An outdoor box door needs an endless seal for IP66, in a groove 5.5 mm wide and 947 mm round; the groove's inner wall is 5.5 mm high from the floor, and its outer wall only 3.3 mm. When the door shuts, the box's rim stops 6 mm from the groove floor, and a round-tipped rib on it, 1.4 mm wide, comes within 3.6 mm of the floor. Two latches and two hinges share the closing force, which should stay near 30 N each, and the seal must keep pressing for years in rain and heat on 50,000 boxes a year.

The low force rules out solid rubber. A soft polyurethane foam needs about 25 kPa at 25% squeeze. It is mixed from two parts and dispensed into the upturned groove, where it cures into an endless ring with no joint to leak and bonds to the floor and walls.

The bead is 6 mm high, so it just reaches the rim, and the rib sinks in 6 - 3.6 = 2.4 mm, or 40%. That leaves something in hand where the door bows away. The top edges are rounded to 2.5 mm, so the sides stand straight for 3.5 mm. The dome therefore begins about level with the top of the low outer wall, and the foam has little unsupported side there.

The model, in build123d:

```python
"""Gasket. Soft polyurethane foam, about 25 kPa at 25%; it rises to a dome in the cover's groove, and bonds to its floor and both walls.

x runs from the shut box's rim, which the dome just reaches at x = 0, to the groove's floor at x = 6.
"""

from build123d import *

LENGTH = 300
WIDTH = 200
CORNER = 10
RIM_DEPTH = 9
DRAFT = 0.6
WALL = 3
GROOVE_FLOOR = RIM_DEPTH - WALL
GROOVE_WIDTH = 5.5
DOME = 2.5
SEAL_EDGE = 0.6


def tub(inset, start, end, taper=DRAFT, corner=None, edge=0):
    """The outline of the rim, drawn in by inset and narrowing from x = start to x = end."""
    with BuildPart() as block:
        with BuildSketch(Plane.YZ.offset(start)):
            Rectangle(WIDTH - 2 * inset, LENGTH - 2 * inset)
        extrude(amount=end - start)
        draft(faces().filter_by(Plane.YZ, reverse=True), Plane((start, 0, 0), z_dir=(end - start, 0, 0)), taper)
        fillet(edges().group_by(Axis.X)[1], corner or CORNER - inset)
        if edge:
            fillet(faces().sort_by(Axis.X)[-1 if end > start else 0].edges(), edge)
    return block.part


def seal_ring(width, start, end):
    """A drafted ring on the line of the seal, rounded at x = end."""
    line = WALL + GROOVE_WIDTH / 2
    with BuildPart() as ring:
        add(tub(line - width / 2, start, end))
        add(tub(line + width / 2, start, end, -DRAFT), mode=Mode.SUBTRACT)
        fillet(faces().sort_by(Axis.X)[-1 if end > start else 0].edges(), SEAL_EDGE)
    return ring.part


with BuildPart() as gasket:
    add(seal_ring(GROOVE_WIDTH, 0, GROOVE_FLOOR))
    fillet(faces().sort_by(Axis.X)[0].edges(), DOME)

result = gasket.part
```
